A 21 kg drone lands on two skids joined by two arches, 100 of which are made a year. Measure from the middle of an arch's crown, on its centre line. There it is clamped in 18 mm round grooves, under a saddle that ends at x = ±70. The skids' axes run fore and aft at x = ±388, 326.5 mm below. Each foot enters a socket of 18.4 mm bore that leans 12° from upright, feet outward, stands on a seat 12 mm up the leg from the skid's axis, and is kept in by a sprung 4 mm pin from the side, 30 mm up. The skids must fit either way round. A level touchdown at 1.2 m/s, shared by both arches, may not bend anything for good; wet grass is normal.

Each arch has to absorb half of ½ × 21 × 1.2² = 15 J, so I treat it as a spring: one continuous tube with no joint between the feet.

The clamp fixes 18 mm outside. I take 7075 with a 2 mm wall. Standing still, each foot carries 52 N at 318 mm from the saddle's end, which is 16 N m on 363 mm³, or 45 MPa. That leaves about eleven times the static load before yield at some 500 MPa. I estimate about 13 J stored per arch by then, against 7.6 J needed; a drop test must confirm it.

The shape is a 192 mm straight crown, a 78° bend on each side at 275 mm radius, and 99 mm straight shins for the sockets. The wide radius stretches the skin by only 9/275 = 3.3%, which hard 7075 can take cold. The pin holes are 5 mm, easy to find, and go through both walls, so a skid locks either way round. Anodising follows.

The model, in build123d:

```python
"""Leg arch. The origin lies 121 mm above the middle of the crown, in the plane of the drone's arms."""

import math
from build123d import *

ARM_Z = 460
LEG_D = 18
LEG_WALL = 2
LEG_Z = -121
LEG_FLAT = 96
LEG_R = 275
LEG_BEND = 78
FOOT_D = 25
SKID_Z = FOOT_D / 2 - ARM_Z
LEG_WAY = Vector(math.cos(math.radians(LEG_BEND)), 0, -math.sin(math.radians(LEG_BEND)))
KNEE = Vector(LEG_FLAT - LEG_R * LEG_WAY.Z, 0, LEG_Z - LEG_R * (1 - LEG_WAY.X))
SHIN = (SKID_Z - KNEE.Z) / LEG_WAY.Z
SKID_X = KNEE.X + SHIN * LEG_WAY.X
TEE_SEAT = 12
PLUNGER_HOLE = 5
SKID_LOCK_Z = 30
CUT = Mode.SUBTRACT
X = Vector(1, 0, 0)
Y = Vector(0, 1, 0)


def boss(d, at, way, length, mode=Mode.ADD):
    """A cylinder that starts at a point."""
    add(Solid.make_cylinder(d / 2, length, Plane(at, z_dir=way)), mode=mode)


def bore(d, at, way, depth):
    boss(d, at, way, depth, CUT)


SKID_LOCK_HOLES = [Vector(s * (SKID_X - SKID_LOCK_Z * LEG_WAY.X), LEG_D / 2, SKID_Z - SKID_LOCK_Z * LEG_WAY.Z) for s in (-1, 1)]

foot = KNEE + LEG_WAY * (SHIN - TEE_SEAT)
with BuildPart() as arch:
    with BuildLine() as path:
        Line((-LEG_FLAT, 0, LEG_Z), (LEG_FLAT, 0, LEG_Z))
        bend = TangentArc((LEG_FLAT, 0, LEG_Z), KNEE, tangent=X)
        shin = Line(KNEE, foot)
        mirror([bend, shin], Plane.YZ)
    with BuildSketch(Plane(foot, x_dir=Y, z_dir=LEG_WAY)):
        Circle(LEG_D / 2)
        Circle(LEG_D / 2 - LEG_WALL, mode=CUT)
    sweep(path=path.wire())
    for at in SKID_LOCK_HOLES:  # through both walls, so that a skid locks either way round
        bore(PLUNGER_HOLE, at, -Y, LEG_D)

result = arch.part
```
